Front body of a Cat6 keystone jack, 1,000,000 a year. Mm: y rearward from the face, z up from the nose's underside.
- Panel: 1.5–2 sheet, opening 14.8×19.3; nose 14.5×16; in from behind, out by finger.
- Plug, IEC 60603-7: port 11.9×6.8 from z 4, latch slots 6.3 and 4.06 wide, catch y 2.4, stop y 8.5; pull 75 N.
- Eight sprung contacts, 0.45 wide, pitch 1.02, kept apart; undersides z 8.8 at y 9.7.
- Their carrier, from behind: 11.9 wide, z 11.9–15, y 3–16.4; middle 8 wide, to z 15.5 behind y 12.5; gate stub at the side, z 13.1–13.9, also behind y 12.5.
- Board against y 16.4; joints 0.5 proud at z 3.15 and 16.05.
- Rear block: 16.7 wide, z −1.4–19.5, recessed 14.6 wide above z 18.2 to y 17.6; side tongues 1.05 thick, z 3.4–14.5, to y 13.45; inward hooks 0.5 deep, 5 high about z 9.6, backs y 14.6.
- UL 94 V-0.

The panel must hold this body without tools, so it has a fixed ramp below and a sprung latch above. Both end at y 7.8. The flange starts at y 9.9, which leaves 2.1 for the sheet, and slightly less at the rounded blend beside the nose.

It is injection moulded in ABS V-0 and drawn along the plug axis with 0.6° draft. Slides form the panel catches and the tongue seats.

The latch's crest passes the opening by about 1.15. Clamped rigidly, its 1.0 leaf would strain about 3.4 %, so its root bridges two ears and twists. A bumper on the leaf meets the roof and limits the bend. In place, the sheet keeps the leaf pressed down by about 0.25.

The plug's pull lands on two shoulders of 1.12 x 1.15, which is 29 MPa if its latch covers them. The 1.2 thick comb stops the plug and parts the contacts in 0.65 slots. Its teeth are ridged to lead the tips in. Recesses in the tongue seats end in leaning faces, which pull the rear block's hooks tight.

The part in CadQuery (millimetres):

```python
"""Housing."""

from math import cos, radians, sin, tan

import cadquery as cq

DRAFT = 0.6
LEAN = tan(radians(DRAFT))
PLAY, SHUT = 0.1, 0.05  # a side: between two mouldings, and where a hook's tip or a mould's blade lies along a wall
NOSE_W, NOSE_H, NOSE_L, NOSE_R, FACE_R = 14.5, 16, 9.9, 0.6, 0.25
WIDTH, TOP, SEAM_Y, EDGE_R = 16.7, 19.5, 16.4, 0.45
HEEL, HEEL_Y = 1.4, (13.2, 15.8)
EAR_X, EAR_Y, LIP_Y = 6.45, 13.7, 17.6
LATCH_W, LATCH_T, NECK_W, NECK_Y, ROOT_Y, RELIEF_Z = 12.2, 1.2, 10.6, 12.4, 14.7, 14.7
TIP_Y, TIP_T, TIP_R, HOOK_Y, HOOK_H = 5.45, 0.3, 0.15, 7.8, 1.25
LEAF_T, LEAF_Y = 0.95, 8.2  # the latch is hollowed to a leaf from beneath
BUMPER_W, BUMPER_L, BUMPER_Z = 4, 1, 17.55  # stops the latch on the roof once its hook is clear
LEAF_Z = TOP - LEAF_T - (LIP_Y - NECK_Y) * LEAN
RAMP_W, RAMP_LAND = 10, 0.6  # fixed keystone ramp under the nose
OPENING_W, OPENING_Y = 8.2, 11.8  # in the roof, under the latch
PANEL_W, PANEL_Z, RECESS = 12, (12.1, 15), 0.25
BADGE_D, BADGE_AT = 2.5, (5.35, 1.8)
PORT_W, PORT_H, LEDGE_Z, LEAD_IN = 11.9, 6.8, 4, 0.2
SHOULDER_W, SHOULDER_Z, KEY_W, KEY_Z, CATCH_Y = 6.3, 1.9, 4.06, 1.15, 2.4
SILL_Z, SILL_Y = 0.7, 1.5  # the floor ramps up from the thin sill
CATCH_Z = 2.3  # the shoulders ramp up from the face instead of lying level, to give the plug's latch more to bear on
PITCH, WAYS = 1.02, 8
PIN_X = [(i - (WAYS - 1) / 2) * PITCH for i in range(WAYS)]
STOP_Y, COMB_T, COMB_SLOT, COMB_Z = 8.5, 1.2, 0.65, (7, 9.7)  # plug stop and comb
TOOTH_TIP, TOOTH_RIDGE = 0.15, 0.3  # the comb's teeth are ridged, to lead the contacts in
ROOM_W, ROOM_Y, RAIL_X, RAIL_Z = 12, 1.3, 4.3, (11.85, 15.05)  # rooms behind the port; its roof runs to the catch, and on as two rails
CORE_X, CORE_Z = (4.2, 6), (1.2, 3)  # coring in the ledges
STRIP_T = 0.4
BEND_R = 0.8
BOW_Y = 2.9
ARM_Z = 11.15
SLOPE = 19
BOW_R = BEND_R + STRIP_T / 2
ARM_Y = BOW_Y + BOW_R * (1 - sin(radians(SLOPE)))
SEAT_Z = ARM_Z - (STOP_Y + COMB_T - ARM_Y) * tan(radians(SLOPE)) - STRIP_T / 2 / cos(radians(SLOPE))
BAR_Y = 12.5
GATE_H = 0.8
PEG_Z = 13.1
TAB_HOLE = (2, 0.7)
RING = 0.15
TAIL_ROOM = 0.7
TAIL_SLOT = 1.8
MID_Z, ROW_IN, ROW_OUT = 9.6, 4.3, 8.6
ROW_Z = [MID_Z + side * (ROW_IN + ROW_OUT) / 2 for side in (1, -1)]
SLOT_X = (-5.75, -2.65, 2.65, 5.75)
TONGUE_Y, TONGUE_Z, TONGUE_T = 13.45, (3.4, 14.5), 1.05
BARB = 0.5
BARB_Y = 14.6
BARB_H = 5
NIP, WEDGE = 0.03, 0.1  # the hooks bear on leaning faces, which draw the seam shut
TONGUE_X = WIDTH / 2 - TONGUE_T
JOINTS_W = 2 * (SLOT_X[-1] + RING) + TAB_HOLE[0]  # over the solder joints of one row


def across(y, way=-1):
    """A workplane across the plug axis, facing the front or (way 1) the rear."""
    return cq.Workplane(cq.Plane(origin=(0, y, 0), xDir=(-way, 0, 0), normal=(0, way, 0)))


def both_sides(half):
    """A closed outline from its right half."""
    return half + [(-u, v) for u, v in reversed(half)]


def drafted(xs, zs, y0, y1, pair=False):
    """A rectangle sketched at y0 and extruded with draft to y1; pair repeats it on the other side."""
    return (
        across(y0, 1 if y1 > y0 else -1)
        .pushPoints([(side * sum(xs) / 2, sum(zs) / 2) for side in ((1, -1) if pair else (1,))])
        .rect(xs[1] - xs[0], zs[1] - zs[0])
        .extrude(abs(y1 - y0), taper=DRAFT)
    )


def about(size, middle=0):
    """The two limits of a size."""
    return middle - size / 2, middle + size / 2


def nose_growth(y):
    """What the draft adds to each side of the nose; it has its keystone size half way along."""
    return (y - NOSE_L / 2) * LEAN


def roof(y):
    return NOSE_H + nose_growth(y)


def make_port():
    """The room that the plug and its latch enter; it has its standard size at the deep end."""
    grow = STOP_Y * LEAN
    port = drafted(about(PORT_W + 2 * grow), (LEDGE_Z - grow, LEDGE_Z + PORT_H + grow), 0, STOP_Y)
    for width, mouth, floor in ((SHOULDER_W, SHOULDER_Z, CATCH_Z), (KEY_W, SILL_Z, KEY_Z)):
        port = port.union(
            cq.Workplane("YZ")
            .polyline([(0, mouth), (SILL_Y, floor), (CATCH_Y, floor), (CATCH_Y, LEDGE_Z), (0, LEDGE_Z)])
            .close()
            .extrude(width / 2, both=True)
        )
    return port


def make_hollow():
    """The way of the blade that moulds the underside of the latch's leaf."""
    return drafted(about(NECK_W), (TOP - 2 * LATCH_T, LEAF_Z), NECK_Y, LEAF_Y)


port, hollow = make_port(), make_hollow()
under = TOP - LATCH_T

nose_section = (
    cq.Sketch()
    .push([(0, NOSE_H / 2)])
    .rect(NOSE_W + 2 * nose_growth(SEAM_Y), NOSE_H + 2 * nose_growth(SEAM_Y))
    .reset()
    .vertices()
    .fillet(NOSE_R)
)
nose = (
    across(SEAM_Y)
    .placeSketch(nose_section)
    .extrude(SEAM_Y, taper=DRAFT)
    .faces("<Y")
    .edges()
    .fillet(FACE_R)
)

side_view = (
    cq.Sketch()
    .polygon([(TIP_Y, under), (NECK_Y, under - (NECK_Y - TIP_Y) * LEAN), (NECK_Y, LEAF_Z), (LIP_Y, TOP - LEAF_T),
              (LIP_Y, TOP), (HOOK_Y, TOP), (HOOK_Y, TOP + HOOK_H), (TIP_Y, under + TIP_T), (TIP_Y, under)])
    .vertices("<X")
    .fillet(TIP_R)
    .reset()
    .vertices(">Y")
    .fillet(FACE_R)
)
plan = (
    cq.Workplane("XY")
    .polyline(both_sides([(LATCH_W / 2, TIP_Y), (LATCH_W / 2, NECK_Y), (NECK_W / 2, NECK_Y), (NECK_W / 2, ROOT_Y),
                          (TONGUE_X - PLAY, ROOT_Y), (TONGUE_X - PLAY, LIP_Y)]))
    .close()
    .extrude(TOP + HOOK_H)
    .edges(cq.selectors.BoxSelector((-EAR_X, ROOT_Y - 0.1, 1), (EAR_X, ROOT_Y + 0.1, TOP)))
    .fillet(EDGE_R)
)
latch = (
    cq.Workplane("YZ")
    .placeSketch(side_view)
    .extrude(WIDTH / 2, both=True)
    .cut(hollow)
    .union(drafted(about(BUMPER_W), (BUMPER_Z, LEAF_Z), LEAF_Y, LEAF_Y - BUMPER_L))
    .intersect(plan)
)

# Flange, with its heel below and its ears above
housing = (
    cq.Workplane("YZ")
    .polyline([(NOSE_L, -nose_growth(NOSE_L)), (HEEL_Y[0], -nose_growth(HEEL_Y[0])), (HEEL_Y[1], -HEEL), (SEAM_Y, -HEEL),
               (SEAM_Y, TOP), (EAR_Y, TOP), (EAR_Y, roof(EAR_Y)), (NOSE_L, roof(NOSE_L))])
    .close()
    .extrude(WIDTH / 2, both=True)
    .edges()
    .filter(lambda e: 1 < e.Center().z and e.Center().y < SEAM_Y - 0.1)
    .fillet(EDGE_R)
)
housing = housing.cut(
    cq.Workplane("YZ")
    .polyline([(NOSE_L, roof(NOSE_L)), (SEAM_Y, roof(SEAM_Y)), (SEAM_Y, TOP), (NOSE_L, TOP)])
    .close()
    .extrude(EAR_X, both=True)
)

# Nose, blended into the flange
blend = NOSE_W + 2 * (nose_growth(NOSE_L - FACE_R) + FACE_R)
blend_h = NOSE_H - 2 * NOSE_R
housing = housing.union(nose).union(
    cq.Workplane("XY", origin=(0, NOSE_L, NOSE_R))
    .rect(blend, 2 * FACE_R)
    .extrude(blend_h)
    .cut(
        cq.Workplane("XY", origin=(0, NOSE_L - FACE_R, NOSE_R))
        .rarray(blend, 1, 2, 1)
        .circle(FACE_R)
        .extrude(blend_h)
    )
)

# Fixed ramp
housing = housing.union(
    cq.Workplane("YZ")
    .polyline([(TIP_Y, 0), (HOOK_Y - RAMP_LAND, -HEEL), (HOOK_Y, -HEEL), (HOOK_Y, KEY_Z), (TIP_Y, KEY_Z)])
    .close()
    .extrude(RAMP_W / 2, both=True)
)

# Port, lead-in and the two recesses of the face
housing = housing.cut(port)
mouth_edges = housing.faces("<Y").val().innerWires()[0].Edges()
housing = housing.newObject(mouth_edges).chamfer(LEAD_IN)
housing = housing.cut(
    across(0)
    .moveTo(0, sum(PANEL_Z) / 2)
    .rect(PANEL_W, PANEL_Z[1] - PANEL_Z[0])
    .moveTo(*BADGE_AT)
    .circle(BADGE_D / 2)
    .extrude(-RECESS)
)

# Cored from the rear: latch channel, room behind the comb, ledges, contact room, carrier guides, room for the IDCs' joints
grow = (SEAM_Y - CATCH_Y) * LEAN
housing = (
    housing
    .cut(drafted(about(SHOULDER_W + 2 * grow), (KEY_Z - grow, COMB_Z[0]), SEAM_Y, CATCH_Y))
    .cut(drafted(about(ROOM_W), (CORE_Z[0], LEDGE_Z + PORT_H), SEAM_Y, STOP_Y + COMB_T))
    .cut(drafted(CORE_X, CORE_Z, SEAM_Y, ROOM_Y, pair=True))
    .cut(drafted(about(2 * RAIL_X), (COMB_Z[1] - (SEAM_Y - STOP_Y) * LEAN, RAIL_Z[1]), SEAM_Y, CATCH_Y))
    .cut(drafted(about(ROOM_W), RAIL_Z, SEAM_Y, ROOM_Y))
    .cut(drafted(about(ROOM_W + 4 * PLAY), (PEG_Z - PLAY, PEG_Z + GATE_H + PLAY), SEAM_Y, BAR_Y))  # for the stub of the carrier's gate
    .cut(drafted(about(OPENING_W), (RELIEF_Z - 1, TOP + 1), SEAM_Y, OPENING_Y))
)
for zs in ((RELIEF_Z, ROW_Z[0] + TAIL_SLOT / 2), about(TAIL_SLOT, ROW_Z[1])):
    housing = housing.cut(drafted(about(JOINTS_W), zs, SEAM_Y, SEAM_Y - TAIL_ROOM))
comb_slot = (
    across(STOP_Y, 1)
    .polyline(both_sides([(COMB_SLOT / 2, SEAT_Z), (COMB_SLOT / 2, COMB_Z[1] - TOOTH_RIDGE),
                          ((PITCH - TOOTH_TIP) / 2, COMB_Z[1]), ((PITCH - TOOTH_TIP) / 2, RAIL_Z[0])]))
    .close()
    .extrude(COMB_T)
)
for x in PIN_X:
    housing = housing.cut(comb_slot.translate((x, 0, 0)))

# Relief slots, and the panel latch; its root bridges the ears and twists, which spares the neck
housing = housing.cut(
    cq.Workplane("XY", origin=(0, (NECK_Y + ROOT_Y) / 2, RELIEF_Z))
    .rarray(NECK_W / 2 + EAR_X, 1, 2, 1)
    .rect(EAR_X - NECK_W / 2, ROOT_Y - NECK_Y)
    .extrude(under - RELIEF_Z)
).union(latch)
for side in (1, -1):
    housing = housing.edges(
        cq.selectors.NearestToPointSelector((side * EAR_X, (ROOT_Y + SEAM_Y) / 2, LEAF_Z))
    ).fillet(FACE_R)

# Seats of the block's tongues and hooks
for side in (1, -1):
    housing = housing.cut(
        cq.Workplane("YZ", origin=(side * WIDTH / 2, 0, 0))
        .moveTo((TONGUE_Y - PLAY + SEAM_Y) / 2, sum(TONGUE_Z) / 2)
        .rect(SEAM_Y - TONGUE_Y + PLAY, TONGUE_Z[1] - TONGUE_Z[0] + 2 * PLAY)
        .extrude(-side * (TONGUE_T + PLAY))
    )
floor = TONGUE_X - BARB - SHUT
hook_seat = (
    cq.Workplane("XY", origin=(0, 0, MID_Z))
    .polyline([(TONGUE_X, TONGUE_Y - PLAY), (TONGUE_X, BARB_Y - NIP + WEDGE), (floor, BARB_Y - NIP), (floor, TONGUE_Y - PLAY)])
    .close()
    .extrude(BARB_H / 2 + 2 * PLAY, both=True)
)
housing = housing.cut(hook_seat).cut(hook_seat.mirror("YZ"))

result = housing
```
